- One half of a bumper round a suction gripper on an arm that works beside people.
- Datum: the middle of the cup pattern, on top of the gripper's carrier plate.
- The carrier has M4 threads at x = ±55, y = ±119 and at x = ±177, y = ±54 mm; each half uses the four on its side.
- A block on the carrier spans x = -124 to 86 and y = ±75 mm. It must stay free.
- Five cups, 60 mm each, stand on a 110 x 106 mm pattern. Their lips are 96 mm below the datum, and they shorten as they grip.
- Hands and cartons bump into it. No hard edge may face outward.
- A broken half must come off with the gripper still on the arm.
- 200 halves a year.

For 200 halves a year a printed part avoids a mould, and PETG takes knocks without splintering.

The two halves form a rounded frame, 420 x 300 mm with 90 mm corners and a 3 mm wall. Its upper and lower edges slope inward, so a hand meets no sharp rim. Ribs 3 mm proud stand round the corners, which hit first. Each rib is 8 mm wide, and left square it would turn hard edges outward. So all edges of its outer face, and the side edges of its two sloping ends, are rounded to a 2 mm radius. The skirt ends 64 mm below the carrier's top. The lips then reach 32 mm past it, and the cups can shorten before the guard touches the case.

A 4 mm brim lies on the carrier and holds the four screw holes. The opening inside it is 328 x 208 mm, clear of the block. The halves part in the middle with a 1 mm gap, so one pulls off sideways once its screws are out. Both halves are the same part, turned by 180°.

The model, in build123d:

```python
"""Gripper guard. Half of the ribbed bumper round the cups; z = 0 is the underside of its brim."""

import functools
from build123d import *

CLEAR = {3: 3.4, 4: 4.5, 5: 5.5, 6: 6.6, 8: 9, 10: 11, 12: 13.5}
GRIP_OFFSET = 90
GUARD_L, GUARD_W, GUARD_R, GUARD_H, GUARD_BRIM, GUARD_WALL, GUARD_LUG = 420, 300, 90, 68, 46, 3, (150, 119)


def outline(*points, plane=Plane.XZ):
    with BuildSketch(plane) as sketch:
        Polygon(*points, align=None)
    return sketch.sketch


@functools.cache
def turned(*points):
    with BuildPart() as part:
        revolve(outline(*points), Axis.Z)
    return part.part


def drill(d, depth):
    """Cuts a plain hole from each current location, down its z."""
    add(turned((0, 1), (d / 2, 1), (d / 2, -depth), (0, -depth)), mode=Mode.SUBTRACT)


GUARD_SCREWS = [(GRIP_OFFSET + x * a, y * b) for a, b in ((GUARD_LUG[0] - 95, GUARD_LUG[1]), (GUARD_LUG[0] + 27, GUARD_LUG[1] - 65)) for x in (1, -1) for y in (1, -1)]


def guard_rib():
    with BuildPart() as part:
        extrude(outline((GUARD_R - 1.5, -14), (GUARD_R + 3, -21), (GUARD_R + 3, 21 - GUARD_H), (GUARD_R - 1.5, 14 - GUARD_H)), 4, both=True)
        fillet(part.edges().sort_by(Axis.X)[4:], 2)  # all but the four edges inside the wall
    return part.part


brim, rows = 4, ((0, 9), (-9, 2), (-16, 0), (16 - GUARD_H, 0), (9 - GUARD_H, 2), (-GUARD_H, 8))
with BuildPart() as part:
    for wall, mode in ((0, Mode.ADD), (GUARD_WALL, Mode.SUBTRACT)):
        for z, inset in rows:
            with BuildSketch(Plane.XY.offset(0 if wall and z == 0 else brim + z)):
                step = wall + (6 if wall and z == 0 else inset)
                RectangleRounded(GUARD_L - 2 * step, GUARD_W - 2 * step, GUARD_R - step)
        loft(ruled=True, mode=mode)
    with BuildSketch():
        RectangleRounded(GUARD_L - 2 * GUARD_BRIM, GUARD_W - 2 * GUARD_BRIM, GUARD_R - GUARD_BRIM + 20)
    extrude(amount=brim, mode=Mode.SUBTRACT)
    for side in (1, -1):
        for angle in range(0, 91, 18):
            with Locations(Pos(GUARD_L / 2 - GUARD_R, side * (GUARD_W / 2 - GUARD_R), brim) * Rot(0, 0, side * angle)):
                add(guard_rib())
    split(bisect_by=Plane.YZ.offset(0.5))
    with Locations(*((x - GRIP_OFFSET, y, brim) for x, y in GUARD_SCREWS if x > GRIP_OFFSET)):
        drill(CLEAR[4], brim + 1)

result = part.part
```
